- The passive outer part of an octopus robot's arm. The driven root swings it, and it pushes water backward.
- Mates with a 9 mm round cap. On the cap's axis stands a key with round ends, 4 × 2 mm and 2 mm high. Its long side lies square to the stroke.
- Length from the cap: 120 mm at most, to keep the robot within its tank.
- Its middle moves at about 0.2 m/s in a stroke. Its share of the peak thrust is 0.014 N.
- It should show the water a broad face in the stroke and when the arm swings sideways, and bend away easily on the return.
- No air supply, nothing rigid, fresh water.
- 40 a year.

The tail needs width for thrust but little stiffness. A plain 9 mm rod would have the width and bend poorly. I use a tapering core with four fins in a cross. Halfway along, the core is down to 5 mm while the fins still span 9 mm, and the section is about a third as stiff as the rod. The cross shows a broad face both to the stroke and to a sideways swing.

Over 100 mm the core goes from 8.8 to 1 mm. The fins keep their 9 mm to the middle, then narrow to 1.6 mm at the tip, and thin from 1.3 to 0.6 mm. Soft silicone, Shore 00-30, lets the water bend it.

The mould parts along two of the fins, and a slide forms the 4.3 × 2.3 mm slot for the key. Silicone goes in at the thick end.

The model, in CadQuery:

```python
"""Tail."""

import cadquery as cq

BOND = 0.15  # room a side, and at the key's end, for the wet silicone that bonds the tail to the cap
TAIL_L = 100
TIP_D = 9
KEY_W, KEY_T, KEY_L = 4, 2, 2  # pilots and clocks the tail
TAIL_ROWS = [  # (along, core diameter, width over the fins, fin thickness)
    (0, 8.8, TIP_D, 1.3), (10, 8.2, 9, 1.3), (20, 7.4, 9, 1.3), (30, 6.6, 9, 1.3), (40, 5.8, 9, 1.3), (50, 5, 9, 1.3),
    (60, 4.2, 8.7, 1.2), (70, 3.4, 8.1, 1.1), (80, 2.6, 7, 1), (90, 1.8, 5.2, 0.8), (96, 1.3, 3.4, 0.7), (TAIL_L, 1, 1.6, 0.6)]


def key(room=0):
    return cq.Workplane("XY").slot2D(KEY_W + 2 * room, KEY_T + 2 * room).extrude(KEY_L + room)


def finned_section(core_d, width, fin_t):
    sketch = cq.Sketch().circle(core_d / 2).rect(width, fin_t).clean().rect(fin_t, width).clean()
    return sketch.faces().val()


sections = [finned_section(*sizes).moved(cq.Location(cq.Vector(0, 0, along))).outerWire() for along, *sizes in TAIL_ROWS]
tail = cq.Solid.makeLoft(sections)

result = cq.Workplane(obj=tail).cut(key(BOND))
```
